- Control panel body on the sheet-metal nose of a laboratory shaker.
- Datum: middle of the panel, on the key row; x right, y up the slope, in mm.
- The nose slopes at 30° from y = 27 to -21.5, drops 22 mm vertically, then runs back underneath.
- The face carries a film 192 wide, from y = 22.5 to a bowed edge at -45.5 (middle) and -23 (sides). It must lie flat.
- Behind the face: display 31.4 x 13 at x = -70.5; 13 mm keys at x = -40.5, -25.5, -10.5 and 4.5; 3 mm lamps at (-43.5, 8.5) and (-28.5, ±8.5); buzzer at (41, 14); 6 mm knob shaft at x = 54 with a 6 x 1.5 O-ring.
- M3 threaded spacers: x = -82, -18, 72; y = ±13.5.
- A 1 mm foam seal lies against the nose.
- Keys take 4 N. Spills, 70% ethanol, 5 to 40 °C; electronics behind, so flame-retardant.
- 1,500 yearly.

The film is 68 mm long at the middle, but the nose slopes for only 48.5 mm. So the console is a hood over the nose, and its front bows out 22 mm at the middle to carry the rest. This curved shell is moulded in flame-retardant PC-ABS with 2.5 mm walls, 2.9 mm in the bow's underside. The mould opens forward, and the sides are drafted 0.8 degrees for it.

The openings stand square to the 30 degree face, at 60 degrees to the mould's pull. They are milled afterwards, which saves slides in the tool. Display and keys get 33 x 15 mm and 14 mm openings. Each lamp's hole runs into its key's, as only 0.3 mm of wall would remain between them.

Six countersunk M3 screws go through console and nose into the spacers, with their heads flush under the film. The O-ring, 9 mm outside, is squeezed in an 8.5 mm seat. The foam lies in a 0.7 mm groove, so it is pressed by 0.3 mm when the console meets the nose.

The model, in CadQuery:

```python
"""Console, in the shaker's axes: origin on the bench under its middle, x right, y to the rear, z up.

PANEL is the outer face, with its origin at the datum on the key row and its y up the slope.
"""

from math import radians, tan
import cadquery as cq

WIDTH, FRONT, REAR, HEM, TOP, SKIN = 320, -174, 174, 22, 91, 1.5
BROW, CHIN, SLOPE = -132, 45, 30
PROFILE = [(REAR, HEM), (REAR, TOP), (BROW, TOP), (FRONT, TOP - (BROW - FRONT) * tan(radians(SLOPE))), (FRONT, CHIN), (BROW, HEM)]
M3_CLEAR = 3.4
M3_SINK = 6.72
WALL, CONSOLE_W, CONSOLE_TOP, CONSOLE_HEEL, BOW_Y, BOW_R, BOW_Z = 2.5, 195, 23.5, -151, -196, 255, 40
BOW_FILLET = 1.5  # inside, between the face and the bowed front
PANEL = cq.Plane(cq.Location((23, BROW, TOP), (SLOPE, 0, 0)) * cq.Location((0, -27, WALL)))
SEAL_X, SEAL_LOW, SEAL_W, SEAL_GROOVE = 94.5, -19, 5, 0.7  # foam tape under the console's top and sides
O_RING_SEAT = (8.5, 1.8)
DISPLAY, DISPLAY_CUT, DISPLAY_R = (-70.5, 0), (33, 15), 2
KEYS = [(-40.5 + 15 * k, 0) for k in range(4)]
KEY_D = 13
LAMPS = [(-43.5, 8.5), (-28.5, 8.5), (-28.5, -8.5)]
LAMP_NOTCH = 3  # each lamp's hole opens into its key's
BUZZER = (41, 14)  # it sounds through the foil
DIAL = (54, 0)
BOARD_SCREWS = [(x, y) for x in (-82, -18, 72) for y in (-13.5, 13.5)]
CONSOLE_HOLES = {KEY_D + 1: KEYS, M3_CLEAR: [*LAMPS, BUZZER]}


def nose(grow):
    """The housing's body, grown all round."""
    body = cq.Workplane("YZ").workplane(offset=-WIDTH / 2).polyline(PROFILE).close()
    if grow:
        body = body.offset2D(grow, "intersection")
    return body.extrude(WIDTH).faces("<Y").edges("|X").fillet(2 * SKIN + grow)


def bow(inset):
    """The console's bowed front with its conical underside."""
    radius, low = BOW_R - inset, BOW_Z + inset
    above = cq.Workplane(PANEL).workplane(offset=-inset).rect(WIDTH, WIDTH).extrude(100)
    body = (
        cq.Workplane("XZ", origin=(PANEL.origin.x, BOW_Y + BOW_R, 0))
        .polyline([(0, low - radius / 6), (radius, low), (radius, TOP), (0, TOP)])
        .close()
        .revolve(360, (0, 0, 0), (0, 1, 0))
        .edges("%CIRCLE")
        .edges("<Z")
        .fillet(1)
        .intersect(flanks(inset))
        .cut(above)
    )
    if inset:
        body = body.edges("%ELLIPSE").fillet(BOW_FILLET)
    return body


def flanks(inset):
    """The room between the console's sides, which are drafted toward the front."""
    half, lean = CONSOLE_W / 2 - inset, (BROW - BOW_Y) * tan(radians(0.8)) / 2
    return (
        cq.Workplane("XY", origin=(PANEL.origin.x, 0, 0))
        .polyline([(half - lean, BOW_Y - 1), (half + lean, BROW - 2), (-half - lean, BROW - 2), (lean - half, BOW_Y - 1)])
        .close()
        .extrude(TOP + WALL)
    )


def seal_groove():
    """The seal leads spills round the openings; downhill it is open."""
    length, middle = CONSOLE_TOP - SEAL_LOW, (CONSOLE_TOP + SEAL_LOW) / 2
    inside = (
        cq.Workplane(PANEL)
        .workplane(offset=-WALL)
        .moveTo(0, middle - SEAL_W)
        .rect(2 * (SEAL_X - SEAL_W), length)
        .extrude(SEAL_GROOVE)
    )
    return (
        cq.Workplane(PANEL)
        .workplane(offset=-WALL)
        .moveTo(0, middle)
        .rect(2 * SEAL_X, length)
        .extrude(SEAL_GROOVE)
        .cut(inside)
    )


def console_shell():
    uphill = (
        cq.Workplane(PANEL)
        .workplane(offset=-100)
        .moveTo(0, CONSOLE_TOP + 50)
        .rect(WIDTH, 100)
        .extrude(200)
    )
    heel = cq.Workplane("XY").box(WIDTH, 40, CHIN, centered=(True, True, False)).translate((0, CONSOLE_HEEL + 20, 0))
    return (
        nose(WALL)
        .intersect(flanks(0))
        .union(bow(0))
        .cut(uphill)
        .cut(heel)
        .cut(bow(WALL))
        .cut(nose(0))
        .cut(seal_groove())
    )


panel = cq.Workplane(PANEL)
console = console_shell()

# under the foil
console = (
    console.copyWorkplane(panel)
    .center(*DISPLAY)
    .rect(DISPLAY_CUT[0] - 2 * DISPLAY_R, DISPLAY_CUT[1] - 2 * DISPLAY_R)
    .offset2D(DISPLAY_R)
    .cutBlind(-WALL)
)
for diameter, places in CONSOLE_HOLES.items():
    console = console.copyWorkplane(panel).pushPoints(places).circle(diameter / 2).cutBlind(-WALL)
for x, y in LAMPS:
    console = console.copyWorkplane(panel).center(x, y / 2).rect(LAMP_NOTCH, abs(y)).cutBlind(-WALL)
console = console.copyWorkplane(panel).pushPoints([DIAL]).cboreHole(6.5, *O_RING_SEAT, depth=WALL)
console = console.copyWorkplane(panel).pushPoints(BOARD_SCREWS).cskHole(M3_CLEAR, M3_SINK, 90, depth=WALL)

result = console
```
